In a small walking toy, this gear turns one of two crank shafts. Datum: the shaft's axis and the gearbox's middle plane, z toward the cover, in mm.

- Meshes with a 20-tooth acetal idler, module 0.5, 20° pressure angle, 14.0 between centres, between z 7.4 and 10.2.
- Shaft: steel hexagon, 3 across flats, one flat 0.4 deeper. It is pressed in from the -z side after the gearbox is closed, so the gear must stand in mesh without it.
- Both case walls have 6.5 mm seats for the gear, with floors at z ±11.35.
- The cranks' ends come to z ±11.6 and turn with the shaft.
- A 1.6 mm setting pin passes through the gear 6.2 from the axis, on the deeper flat's side.
- Peak torque 60 mN m, set by a clutch.
- Greased, indoors.
- Two per toy, 120,000 a year.

The centre distance gives the teeth: 2 x 14 / 0.5 - 20 = 36. At 60 mN m the tooth force is 60 / 9 = 6.7 N over a 2.8 mm face, about 13 MPa. Moulded PA6 carries that, and it runs well against the acetal idler.

The gear has to stand without its shaft, so its hub runs from wall to wall, z -11.2 to 11.0, and rests in both seats.

A press fit over all 22 mm would be hard to push home. From the -z end the bore is a plain taper, at least 3.6 mm wide, which clears the hexagon's 3.46 mm corners. Only from z 2.5 on does it become a keyed hexagon, 0.04 mm tight, with a cone to lead the shaft in.

The hub stops at z 11.0 on the cover side. That end carries the ring gate, and the 0.6 mm left keeps any gate mark off the crank. The setting hole goes straight through the toothed disc. At 1.6 mm, the pin's own size, it would leave no play for the gear to drop over the pin. So it is 1.7 mm; at 6.2 mm from the axis that lets the gear turn only 0.5° each way, against a tooth pitch of 10°.

CAD program (build123d, mm):

```python
"""Crank gear."""

from math import atan2, cos, degrees, radians, sin, sqrt, tan
from build123d import *

DRAFT = 1.0
PIN_DRAFT = 0.55
SUB = Mode.SUBTRACT


def polar(centre, radius, angle):
    return centre[0] + radius * cos(radians(angle)), centre[1] + radius * sin(radians(angle))


def contour(points, z, by=0.0):
    """An outline of corners (x, y) or (x, y, radius) at height z, moved inward by one size or one for each side. A side that closes up drops out."""
    n, spots = len(points), [Vector(p[0], p[1], z) for p in points]
    by = by if isinstance(by, list) else [by] * n
    ways = [(spots[(i + 1) % n] - spots[i]).normalized() for i in range(n)]
    hand = 1 if sum(spots[i - 1].cross(spots[i]).Z for i in range(n)) > 0 else -1
    starts = [p + Vector(-w.Y, w.X) * hand * b for p, w, b in zip(spots, ways, by)]
    sides = list(range(n))
    while True:
        meet = {j: starts[i] + ways[i] * ((starts[j] - starts[i]).cross(ways[j]).Z / ways[i].cross(ways[j]).Z) for i, j in zip(sides[-1:] + sides, sides)}
        left, shortest = min(((meet[j] - meet[i]).dot(ways[i]), i) for i, j in zip(sides, sides[1:] + sides[:1]))
        if left > 0.05:
            break
        sides.remove(shortest)
    corners = []
    for i, p in enumerate(points):
        at, a, b = meet[next((j for j in sides if j >= i), sides[0])], ways[i - 1], ways[i]
        if len(p) < 3 or not p[2]:
            corners.append([at])
            continue
        turn = atan2(a.cross(b).Z, a.dot(b))
        r = max(p[2] - min(by[i - 1], by[i]) * (1 if turn * hand > 0 else -1), 0.2)
        reach = r * tan(abs(turn) / 2)
        corners.append([at - a * reach, at + (b - a).normalized() * (r / cos(turn / 2) - r), at + b * reach])
    return corners


def ruled(*contours):
    """The ruled loft through contours with like corners; straight sides give plane faces."""
    contours = [[c if isinstance(c, list) else [Vector(c)] for c in ring] for ring in contours]
    faces = []
    for ring in contours[0], contours[-1]:
        edges = [Edge.make_three_point_arc(*c) for c in ring if len(c) > 1]
        edges += [Edge.make_line(a[-1], b[0]) for a, b in zip(ring, ring[1:] + ring[:1]) if (a[-1] - b[0]).length > 1e-6]
        faces.append(Face(Wire.combine(edges)[0]))
    for low, high in zip(contours, contours[1:]):
        for i in range(len(low)):
            if len(low[i]) > 1:
                faces.append(Face.make_surface_from_curves(Edge.make_three_point_arc(*low[i]), Edge.make_three_point_arc(*high[i])))
            quad = [low[i - 1][-1], low[i][0], high[i][0], high[i - 1][-1]]
            quad = [p for k, p in enumerate(quad) if (p - quad[k - 1]).length > 1e-6]
            twisted = len(quad) == 4 and abs((quad[1] - quad[0]).cross(quad[2] - quad[0]).normalized().dot(quad[3] - quad[0])) > 1e-7
            faces += [Face(Wire.make_polygon(f)) for f in ([quad[:3], [*quad[2:], quad[0]]] if twisted else [quad]) if len(f) > 2]
    return Solid(Shell(faces)).fix()


def drafted(points, z0, z1, edge=0, rise=None, by=0.0, draft=DRAFT):
    """An outline drawn from z0 to z1 with draft, its top edge bevelled by edge (one size, or one for each side) over the height rise."""
    way, lean = 1 if z1 > z0 else -1, tan(radians(draft))
    rise = edge if rise is None else rise
    rings = [contour(points, z0, by)]
    if rise < abs(z1 - z0) - 1e-6:
        rings.append(contour(points, z1 - way * rise, by + lean * (abs(z1 - z0) - rise)))
    if rise:
        rings.append(contour(points, z1, [by + lean * abs(z1 - z0) + e for e in (edge if isinstance(edge, list) else [edge] * len(points))]))
    return ruled(*rings)


def pad(points, z0, z1, edge=0, rise=None, mode=Mode.ADD, draft=DRAFT):
    add(drafted(points, z0, z1, edge, rise, draft=draft), mode=mode)


def taper(at, d, z0, z1, draft=0.0):
    """A round of diameter d at z0 that narrows toward z1."""
    base = Plane((at[0], at[1], z0), z_dir=(0, 0, z1 - z0))
    return Solid.make_cone(d / 2, d / 2 - abs(z1 - z0) * tan(radians(draft)), abs(z1 - z0), base) if draft else Solid.make_cylinder(d / 2, abs(z1 - z0), base)


def rounds(places, d, z0, z1, draft=0.0, mode=Mode.ADD):
    add([taper(at, d, z0, z1, draft) for at in places], mode=mode)


def holes(places, d, z0, z1, draft=0.0):
    rounds(places, d, z0, z1, draft, SUB)


MODULE = 0.5
PRESSURE = 20
BACKLASH = 0.08
OUTPUT_T = 36
LAST_LAYER = (7.4, 10.2)
HEX = 3.0
HEX_KEY = 0.4
TIGHT = 0.04
CRANK_HUB = 6.2
CRANK_HUB_END = 11.2
TIMING_R, TIMING_D = 6.2, 1.6  # setting pins through case and crank gears hold them a quarter turn apart until the cover is on
TIMING_PLAY = 0.1  # lets the gear drop over its setting pin
CRANK_END = 11.6
GATE_ROOM = 0.6


def involute(angle):
    return tan(angle) - angle


def tooth_half(teeth, shift, radius):
    """Half the angle that a tooth covers at that radius, in degrees."""
    base = MODULE * teeth / 2 * cos(radians(PRESSURE))
    thick = MODULE * (radians(90) + 2 * shift * tan(radians(PRESSURE))) - BACKLASH / 2
    return degrees(thick / (MODULE * teeth) + involute(radians(PRESSURE)) - involute(atan2(sqrt(max(radius**2 - base**2, 0)), base)))


def spur(teeth, z0, z1, shift=0.0):
    """Involute teeth, one of them on +x."""
    pitch = MODULE * teeth / 2
    root, tip = pitch + MODULE * (shift - 1.25), pitch + MODULE * (min(shift, 0.2) + 1)
    start = max(root, pitch * cos(radians(PRESSURE)))
    radii = [root] * (start > root + 0.05) + [start if start > root + 0.05 else root, (2 * start + tip) / 3, tip]
    edges = []
    for k in range(teeth):
        flank = lambda tooth, way: [(*polar((0, 0), r, 360 * tooth / teeth + way * tooth_half(teeth, shift, r)), z0) for r in radii]
        for side in flank(k, -1), flank(k, 1):
            edges += [Edge.make_three_point_arc(*side[-3:])] + [Edge.make_line(*side[:2])] * (len(side) > 3)
        edges += [Edge.make_line(flank(k, -1)[-1], flank(k, 1)[-1]), Edge.make_line(flank(k, 1)[0], flank(k + 1, -1)[0])]
    extrude(Face(Wire.combine(edges)[0]), z1 - z0, (0, 0, 1))


def shaft_section(less=0.0):
    """The keyed hexagon. Its deeper flat faces +y, square to the crank pin, so that a crank turned over stands half a turn from its mate."""
    corners = [polar((0, 0), (HEX - less) / sqrt(3), 60 * k) for k in range(6)]
    return [polar(corner, HEX_KEY / sin(radians(60)), {1: -60, 2: -120}[k]) if k in (1, 2) else corner for k, corner in enumerate(corners)]


def shaft_seat(mouth, floor, lead=4.2, slope=45):
    """The press fit for a crank shaft, with its lead-in."""
    pad(shaft_section(TIGHT), mouth, floor, mode=SUB, draft=0)
    holes([(0, 0)], lead, mouth, mouth + (lead / 2 - 1) / tan(radians(slope)), slope)


with BuildPart() as gear:
    spur(OUTPUT_T, *LAST_LAYER)
    rounds([(0, 0)], CRANK_HUB, -CRANK_HUB_END, LAST_LAYER[0], -PIN_DRAFT)
    rounds([(0, 0)], CRANK_HUB, LAST_LAYER[1], CRANK_END - GATE_ROOM)  # this end carries the gate, and stays clear of the crank
    holes([(0, 0)], 3.6, 2.5, -CRANK_HUB_END, -PIN_DRAFT)
    shaft_seat(2.5, CRANK_HUB_END, 3.6, 30)
    holes([(0, TIMING_R)], TIMING_D + TIMING_PLAY, *LAST_LAYER)

result = gear.part
```
